This upright wall carries the mechanisms at the right of a bench instrument's central bay. Sizes in mm: x back from the housing seam, z up from the bench; the wall's inner face is y = -105.

- Join a base (top z = 17), a deck (underside z = 260) and end panels (x = 2 and 374.5). Their holes lie at y = -117: base x = 74, 189, 304; deck x = 34, 189, 344; panels z = 45, 232.
- Two guides: screws at x = 41, 131, 221, z = 159 and 204. The upper takes 85 N upward, 9 inside the wall, over x = 6 to 140.
- Lift bed: screws at x = 67, 103, z = 64; 85 N downward.
- Damper at (34, 136.5): 18 pinion entering from outside, M3 screws 30 apart along x.
- M4 spring hook at (16, 168.8), 12 N.
- M5 x 0.5 sensors at (312, 173), (85, 219), (85, 98), (85, 74).
- Cable grommets for 25 holes at (45, 100), (122, 44), (315, 44), (190, 232).
- 1,200 a year, indoors.

Guides, lift, damper and sensors must line up with each other, so one sheet holds all their mounting holes, laser cut in a single set-up. Galvanised steel needs no coating indoors, and folding needs no large tool at 1,200 a year.

All four edges fold outward by 20 mm. The flanges stiffen the sheet and carry the pressed-in nuts for base, deck and end panels, while the inner face stays clear for the guides and lift. Each flange stops 15 mm short of the corners, so neighbouring folds do not meet.

The thickness is 2 mm. The guide's 85 N acts 10 mm from the middle of the sheet, so bending is 85 x 10 / (134 x 2² / 6) = 9.5 MPa, which is low for steel. The same thickness gives the sensors four turns of their 0.5 mm thread, so they screw straight into the wall and can be set in depth.

The damper's hole is 20 mm, which lets its 18 mm pinion through from outside.

The model, in CadQuery:

```python
"""Right wall."""

import cadquery as cq

COVER_L = 378
COVER_T = 1.5
SHEET, LEG, BASE_Z, DECK_Z, BAY_Y, FLANGE_Y, GROMMET_D = 2, 20, 15, 260, 105, 117, 25
WELL_X = 85
TRAY_Z0 = 150
TRAY_Z1 = 166
POST_X = 312
PIN_Z = 173
ANCHOR_X = 16
GUIDE_X = 131
GUIDE_HOLES, GUIDE_HOLE_Z = (-90, 0, 90), 9
MODULE, PINION_TEETH, DAMPER_X, RACK_Z = 1, 16, 34, 144.5
BED_Z = 60
BED_T = 8
BED_HOLES = 18
LIFT = 24
BUSH_FLANGE = 3
LID_Z = 195
FLAG_H = 28
REAR_X = COVER_L - COVER_T - SHEET
CARRIAGE_Z = BED_Z + BED_T + BUSH_FLANGE
PINION_Z = RACK_Z - MODULE * PINION_TEETH / 2
BACK, FRONT, RIGHT, UP, DOWN = (1, 0, 0), (-1, 0, 0), (0, -1, 0), (0, 0, 1), (0, 0, -1)
BOTH = (-1, 1)

# Places (x, z) on the wall
SENSORS = [(POST_X, PIN_Z), (WELL_X, LID_Z + FLAG_H - 4), (WELL_X, CARRIAGE_Z + 3), (WELL_X, CARRIAGE_Z + 3 + LIFT)]
GROMMETS = [(45, 100), (122, 44), (315, 44), (190, 232)]
GUIDE_SCREWS = [(GUIDE_X + x, z + GUIDE_HOLE_Z) for z in (TRAY_Z0, LID_Z) for x in GUIDE_HOLES]
BED_SCREWS = [(WELL_X + e * BED_HOLES, BED_Z + BED_T / 2) for e in BOTH]
DAMPER_NUTS = [(DAMPER_X + e * 15, PINION_Z) for e in BOTH]

# Places (x, y) on the bottom and top flanges, (y, z) on the front and rear ones
BASE_NUTS = [(COVER_L / 2 + dx, -FLANGE_Y) for dx in (-115, 0, 115)]
DECK_NUTS = [(COVER_L / 2 + dx, -FLANGE_Y) for dx in (-155, 0, 155)]
END_NUTS = [(-FLANGE_Y, z) for z in (45, 232)]


def flange(body, middle, out, up, length, leg=LEG, t=SHEET):
    """Folds an edge at a radius of one thickness, with a relief at each end. middle lies on the outer corner."""
    plane = cq.Plane(origin=middle, xDir=out, normal=cq.Vector(*out).cross(cq.Vector(*up)))
    relief = cq.Workplane(plane).center(-1.5 * t, t / 2).rect(3 * t, t).extrude(length / 2 + t, both=True)
    fold = (
        cq.Workplane(plane)
        .moveTo(-3 * t, 0)
        .lineTo(-2 * t, 0)
        .tangentArcPoint((0, 2 * t), relative=False)
        .lineTo(0, leg)
        .lineTo(-t, leg)
        .lineTo(-t, 2 * t)
        .tangentArcPoint((-2 * t, t), relative=False)
        .lineTo(-3 * t, t)
        .close()
        .extrude(length / 2, both=True)
    )
    return body.cut(relief).union(fold)


def holes(d, places):
    """Pins that pierce the wall at places (x, z)."""
    return cq.Workplane("XZ", origin=(0, -BAY_Y, 0)).pushPoints(places).circle(d / 2).extrude(SHEET)


x0, x1, y, z0, z1 = SHEET, REAR_X, -BAY_Y, BASE_Z + SHEET, DECK_Z

wall = cq.Workplane("XY", origin=(x0, y - SHEET, z0)).box(x1 - x0, SHEET, z1 - z0, centered=False)
for z, out in ((z0, DOWN), (z1, UP)):
    wall = flange(wall, ((x0 + x1) / 2, y, z), out, RIGHT, x1 - x0 - 30)
for x, out in ((x0, FRONT), (x1, BACK)):
    wall = flange(wall, (x, y, (z0 + z1) / 2), out, RIGHT, z1 - z0 - 30)

# Nut holes in the flanges
wall = (
    wall
    .cut(cq.Workplane("XY", origin=(0, 0, z0)).pushPoints(BASE_NUTS).circle(5.4 / 2).extrude(SHEET))
    .cut(cq.Workplane("XY", origin=(0, 0, z1 - SHEET)).pushPoints(DECK_NUTS).circle(5.4 / 2).extrude(SHEET))
    .cut(cq.Workplane("YZ", origin=(x0, 0, 0)).pushPoints(END_NUTS).circle(5.4 / 2).extrude(x1 - x0))
)

# Holes in the wall itself
wall = (
    wall
    .cut(holes(4.5, BED_SCREWS + GUIDE_SCREWS))
    .cut(holes(4.2, DAMPER_NUTS))
    .cut(holes(4, [(ANCHOR_X, TRAY_Z1 + 2.8)]))
    .cut(holes(20, [(DAMPER_X, PINION_Z)]))
    .cut(holes(5, SENSORS))
    .cut(holes(GROMMET_D, GROMMETS))
)

result = wall
```
